- The soft sleeve by which a gloved hand holds a vacuum wand. It also covers the hose joint.
- Datum: front end of its seat on the handle; distances run backward.
- Seat: round, 12.3 mm at 0, tapering to 11.7 mm at 36 mm, with a bead 0.25 mm high at 4 mm. Ahead of 0 the handle is only 10 mm across.
- Hose fitting: hexagon from 36 to 39 mm, 11 mm over its rounded corners; then a barb up to 50 mm. The hose on it swells to about 5.2 mm.
- Hose: 4.76 mm outside; it leaves backward and is bent in all directions.
- The sleeve goes on after the hose, along it, and must slide back for a hose change.
- Static-dissipative, no loose particles, wiped with dilute isopropanol.
- 3,000 a year.

A stretched sleeve needs no glue and can be slid back, so I mould it in a dissipative TPU of about 70 Shore A. The bore follows the tapered seat 0.25 mm smaller, a stretch of about 2%, and has a groove for the bead.

Behind the seat the bore steps down to 9 mm. That step meets the fitting's hexagon and stops the sleeve in the right place, while the 9 mm room clears the swollen hose on its barb. The sleeve then runs 9.5 mm past the barb's end. There a 5 mm throat opens into a 6 mm bell mouth, so the hose bends over a curve and not at the barb's tip.

Outside it is a plain 15.5 mm cylinder, 60.5 mm long, with a rounded nose and a 3 mm radius at the back, easy to wipe. It is moulded over a core that draws out of the mouth, with a pin for the bell.

The part in build123d (millimetres):

```python
"""Grip, on the y axis. y runs forward, and the front end of the seat, the brief's 0, is at y = -40."""

from math import radians, tan
from build123d import *

DRAFT, CORE_DRAFT = 1, 0.5
SHANK_D, SHANK_FRONT, TAIL = 12.3, -40, -76  # the grip's seat
BEAD_H, BEAD_Y, BEAD_ON, BEAD_OFF = 0.25, -44, 2, 1  # snaps into a groove in the grip, with a ramp each way
GRIP_D, GRIP_FRONT, GRIP_BACK, GRIP_R, GRIP_MOUTH_D, GRIP_NOSE_L = 15.5, -39, -99.5, 3, 13.2, 3.5
GRIP_STRETCH, GRIP_ROOM_D = 0.25, 9  # it slides up over the hose joint until it meets the barb's hexagon
THROAT_D, BELL_D, THROAT_Y = 5, 6, GRIP_BACK + 4  # a bell mouth behind the barb eases the hose's bend
BARB_HEX_H = 3


def lean(length, angle=DRAFT):
    return length * tan(radians(angle))


def shank_d(y):
    return SHANK_D - 2 * lean(SHANK_FRONT - y, CORE_DRAFT)


def shank_steps(front, back):
    """The grip's seat with its bead."""
    seat = [(0, front), (0, BEAD_Y + BEAD_OFF), (BEAD_H, BEAD_Y), (0, BEAD_Y - BEAD_ON), (0, back)]
    return [(shank_d(y) + 2 * proud, y) for proud, y in seat]


stop, room_end = TAIL - BARB_HEX_H, THROAT_Y + 1
bore = [*[(d - GRIP_STRETCH, y) for d, y in shank_steps(GRIP_FRONT, stop)],
        (GRIP_ROOM_D, stop), (GRIP_ROOM_D - 2 * lean(stop - room_end), room_end), (THROAT_D, THROAT_Y)]
with BuildPart() as grip:
    with BuildSketch() as profile:
        with BuildLine():
            inside = Polyline((GRIP_MOUTH_D / 2, GRIP_FRONT), *[(d / 2, y) for d, y in bore])
            outside = Polyline((BELL_D / 2, GRIP_BACK), (GRIP_D / 2, GRIP_BACK), (GRIP_D / 2, GRIP_FRONT - GRIP_NOSE_L))
            TangentArc(inside @ 1, outside @ 0, tangent=(0, -1))
            TangentArc(outside @ 1, inside @ 0, tangent=(0, 1))
        make_face()
        fillet(profile.vertices().sort_by_distance((GRIP_D / 2, GRIP_BACK, 0))[0], GRIP_R)
    revolve(axis=Axis.Y)

result = grip.part
```
